- The surface on which a taped 200 mm wafer is held by vacuum while it is sawn into dies, some only a few millimetres wide. Every die must stay supported.
- It lies in a stainless chuck body, in a pocket bored to suit. Metal must remain round it, at least 5 mm wide, inside 208 mm diameter: the blade touches that rim to find its height.
- The pocket's floor has ring grooves, 4 mm wide and 1.5 deep, with 20 mm lands between them. They bring a vacuum of 0.8 bar.
- Threaded holes from below end 12.5 mm under the wafer plane.
- The top must end flush with the rim, flat to 5 microns.
- A hand smooths the tape with up to 100 N. Water and silicon slurry all day.
- 100 a year, one per machine.

Open grooves under the tape would leave small dies hanging over a gap. A porous disc holds the tape everywhere and supports it everywhere.

I take alumina grit in a glass bond, pressed and fired so that its pores stay open. About 40% of open pores, near 20 microns, is my estimate, to be tested for flow. Ceramic doesn't rust and resists silicon grit. It is also hard enough to be ground, and then lapped together with the steel rim, which is how the two become one flat face.

The diameter is 197 mm. That leaves just under 5.5 mm of metal inside 208 mm, and the wafer's outermost 1.5 mm rests on the rim.

The plate is bonded to the lands, which closes the pores there, so air has to travel sideways, up to 10 mm from the nearest groove. At 6 mm the plate has depth for that. Plate and grooves together take 7.5 mm, which leaves at least 5 mm of steel over the threaded holes. The lower edge has a 0.5 mm chamfer.

CAD program (CadQuery, mm):

```python
"""Porous plate. The vacuum reaches the tape through its pores. It is bonded on the lands between the grooves, and then lapped together with the chuck's rim. Its underside, on the pocket's floor, is at z = 0, and the wafer plane at z = 6."""

import cadquery as cq

POROUS_D = 197
POROUS_THICK = 6

plate = (
    cq.Workplane("XY")
    .circle(POROUS_D / 2)
    .extrude(POROUS_THICK)
    .faces("<Z")
    .edges()
    .chamfer(0.5)
)

result = plate
```
